Models are moved by this wheel on a small servo, either through its soft rim, by a 2 mm cord, or by parts pinned to it. The servo's shaft has a 20-tooth spline, 4.8 mm across and 3 mm long, with an M2 x 4 screw in its end; the screw's head is 3.8 x 2 mm and it should enter 3 mm. The housing's top lies 3.5 mm below the shaft's end. Brick pins sit 8 mm from the axis, need 4.85 mm holes and grip 6.2 mm between collar and lip. The rim is a bought silicone ring, 20 mm inside with a 2 mm cord, and its outer radius may not exceed 13.3 mm. The rim stalls at 16 N with 0.2 N m. A child's thumb should be able to push the wheel on with less than 40 N. 100,000 a year.

A thickness of 5.8 mm fits between a pin's collar and lip, so the four holes need only a 0.3 mm lead-in on top and no counterbores.

The groove's floor is 21.9 mm across, which stretches the ring by about 10%. The ring then measures 25.7 mm outside, a radius of 12.85 mm. With the ring off, the same 2.1 mm groove takes the cord.

ABS is injection moulded, with two slides for the groove. Pockets 4.2 mm deep in the underside keep the walls even. The thinnest place, about 0.5 mm, lies between pin hole and groove.

The splined socket is 0.02 mm tight at its floor and opens by 1 degree toward its mouth: it starts easily by thumb and doesn't rock once home. The hub ends 0.5 mm above the housing. A 5 mm well sinks the screw's head, and its 1 mm floor leaves 3 mm of screw in the shaft.

The model, in build123d:

```python
"""Wheel. Origin at the end of its hub."""

from math import cos, pi, radians, sin, tan
from build123d import *

DRAFT = 0.5  # degrees, on the hub, the pockets and the pin holes; the screw's well has twice as much, its hole none
SLOPE = tan(radians(DRAFT))
EDGE_R, INNER_R = 0.2, 0.3
SHAFT_D = 4.8
SPLINE_TEETH = 20
SPLINE_ROOT = 4.3
SHAFT_TOP = 30.5
SPLINE_GRIP, SPLINE_DRAFT = 0.02, 1  # the wheel's socket is so much smaller at its floor and widens to its mouth: it goes on by thumb and doesn't rock
MODULE = 8
BRICK_HOLE = 4.85
WHEEL_D, WHEEL_T, WHEEL_Z, WHEEL_R = 24, 5.8, 30.7, 0.7
HUB_D, HUB_Z = 7.6, 27.5
TYRE_D, TYRE_CORD, GROOVE_W = 25.7, 1.9, 2.1
WHEEL_HOLES = 4
HOLE_LEAD = 0.3  # the holes have no counterbores, so that the whole wheel lies between a pin's collar and its lip
WELL_D, WELL_FLOOR = 5, 1
POCKET_IN, POCKET_OUT, POCKET_H, HOLE_BOSS_D = 7.6, 19.4, 4.2, 8
M2_HOLE = 2.2
BASE = (Align.CENTER, Align.CENTER, Align.MIN)
HANG = (Align.CENTER, Align.CENTER, Align.MAX)
FROM_LEFT = (Align.MIN, Align.CENTER)


def level(z):
    return Plane.XY.offset(z)


def polar(radius, angle):
    return radius * cos(angle), radius * sin(angle)


def drafted(outline, height, angle=DRAFT, radius=0.0):
    """A sketch extruded up or down by height, its sides leaning in by the draft and its far edges rounded."""
    neutral = Plane((0, 0, outline.vertices()[0].Z), z_dir=(0, 0, height))
    prisms = [Solid.extrude(face, (0, 0, height)) for face in outline.faces()]
    prisms = [prism.draft([side for side in prism.faces() if abs(side.normal_at().Z) < 0.5], neutral, angle) for prism in prisms]
    return [prism.fillet(radius, prism.edges().group_by(Axis.Z)[-1 if height > 0 else 0]) if radius else prism for prism in prisms]


def waisted(d, length):
    """A through hole along z that two core pins form: d in the middle, drafted toward both ends."""
    mouth = d / 2 + length / 2 * SLOPE
    with BuildPart() as hole:
        with BuildSketch(Plane.XZ):
            Polygon((0, 0), (mouth, 0), (d / 2, length / 2), (mouth, length), (0, length), align=None)
        revolve(axis=Axis.Z)
    return hole.part


def spline_outline(grow, z):
    """The 20-tooth horn spline of 9 g servos."""
    step = 2 * pi / SPLINE_TEETH
    tooth = [(SPLINE_ROOT, -0.4), (SHAFT_D, -0.1), (SHAFT_D, 0.1), (SPLINE_ROOT, 0.4)]
    with BuildSketch(level(z)) as outline:
        Polygon([polar((d + grow) / 2, (k + part) * step) for k in range(SPLINE_TEETH) for d, part in tooth], align=None)
    return outline.sketch


under = WHEEL_Z - HUB_Z
top, middle = under + WHEEL_T, under + WHEEL_T / 2
with BuildPart() as wheel:
    with BuildSketch(Plane.XZ) as section:
        Polygon((0, 0), (HUB_D / 2, 0), (HUB_D / 2 + under * SLOPE, under), (WHEEL_D / 2, under), (WHEEL_D / 2, top), (0, top), align=None)
        fillet(section.vertices().group_by(Axis.X)[-1], WHEEL_R)
        fillet(section.vertices().group_by(Axis.Y)[0].sort_by(Axis.X)[-1], 2 * EDGE_R)
        # Groove for the tyre
        with Locations((TYRE_D / 2 - TYRE_CORD, middle)):
            SlotOverall(2 * GROOVE_W, GROOVE_W, align=FROM_LEFT, mode=Mode.SUBTRACT)
    revolve(axis=Axis.Z)
    # Pockets in the underside keep the walls even
    with BuildSketch(level(under), mode=Mode.PRIVATE) as pockets:
        Circle(POCKET_OUT / 2)
        Circle(POCKET_IN / 2 + EDGE_R, mode=Mode.SUBTRACT)
        with PolarLocations(MODULE, WHEEL_HOLES):
            Circle(HOLE_BOSS_D / 2 + EDGE_R, mode=Mode.SUBTRACT)
        fillet(pockets.vertices(), 0.5)
    add(drafted(pockets.sketch, POCKET_H, radius=INNER_R), mode=Mode.SUBTRACT)
    # Pin holes of the brick system, with a lead-in
    with Locations((0, 0, under)), PolarLocations(MODULE, WHEEL_HOLES):
        add(waisted(BRICK_HOLE, WHEEL_T), mode=Mode.SUBTRACT)
    with Locations((0, 0, top)), PolarLocations(MODULE, WHEEL_HOLES):
        Cone(BRICK_HOLE / 2, BRICK_HOLE / 2 + HOLE_LEAD, HOLE_LEAD, align=HANG, mode=Mode.SUBTRACT)
    # Splined socket with its lead-in, and the screw's well
    add(drafted(spline_outline(-SPLINE_GRIP, SHAFT_TOP - HUB_Z), HUB_Z - SHAFT_TOP, -SPLINE_DRAFT), mode=Mode.SUBTRACT)
    Cone(SHAFT_D / 2 + 0.1, SPLINE_ROOT / 2 - 0.1, 0.45, align=BASE, mode=Mode.SUBTRACT)
    Cylinder(M2_HOLE / 2, top, align=BASE, mode=Mode.SUBTRACT)
    with BuildSketch(level(top), mode=Mode.PRIVATE) as well:
        Circle(WELL_D / 2)
    add(drafted(well.sketch, SHAFT_TOP + WELL_FLOOR - HUB_Z - top, 2 * DRAFT), mode=Mode.SUBTRACT)

result = wheel.part
```
